The crankcase of a small plunger pump is open at the top. Cover it, and let the cover carry the pump's circuit board.

Use the block's top face as z = 0, x from its middle and y from its front end. The block is 84 wide and 112 long. The opening spans x ±32 and y 54 to 106. M3 threads, 7.5 deep, wait at x ±37, y 48 and 108. The cams inside rise to z -5. A motor stands behind y 119.

The board sits on a 6 mm carrier and is held by two M3 × 12 screws from above, on a diagonal: one at x -15.5, y 64.5, the other at x 15.5, y 95.5. Board thickness is 1.6 mm. There is grease mist below and dry air above. Two pumps go into each machine, so 120 covers a year.

A flat plate does both jobs: 2 mm DC01 steel, laser-cut, tumbled and zinc-plated, with no bends.

It is as wide as the block and 70 mm long, from y 43 to 113. That covers the opening with at least 7 mm to spare at each end and stays 6 mm clear of the motor. Four 3.4 mm holes match the block's threads.

The board's screws need threads, and 2 mm of sheet gives too few. Two 4.2 mm holes therefore take M3 clinch nuts, which stand 1.5 mm below the plate, inside the crankcase. The screws pass 7.6 mm of board and carrier, so their ends reach z -2.4. The cams stop at -5, which leaves 2.6 mm.

The part in OpenSCAD (millimetres):

```openscad
// Pump lid.

$fn = 96;

CHASSIS = 2;
CLINCH_NUT_M3_SHANK = 4.2;
NEMA17_PITCH = 31;
BLOCK_W = 84;
LID_SCREWS = [for (x = [-37, 37], y = [48, 108]) [x, y]];
PUMP_BOARD_Y = 80;
NODE_HOLES = [for (s = [-1, 1]) [s * NEMA17_PITCH / 2, s * NEMA17_PITCH / 2]];

module rounded(w, h, r) {
    offset(r) square([w - 2 * r, h - 2 * r], center = true);
}

module holes(d, spots) {
    for (spot = spots) translate(spot) circle(d = d);
}

linear_extrude(CHASSIS) difference() {
    translate([0, 78]) rounded(BLOCK_W, 70, 3);
    holes(3.4, LID_SCREWS);
    // Holes for clinch nuts, which stand on the sheet's far face.
    translate([0, PUMP_BOARD_Y]) holes(CLINCH_NUT_M3_SHANK, NODE_HOLES);
}
```
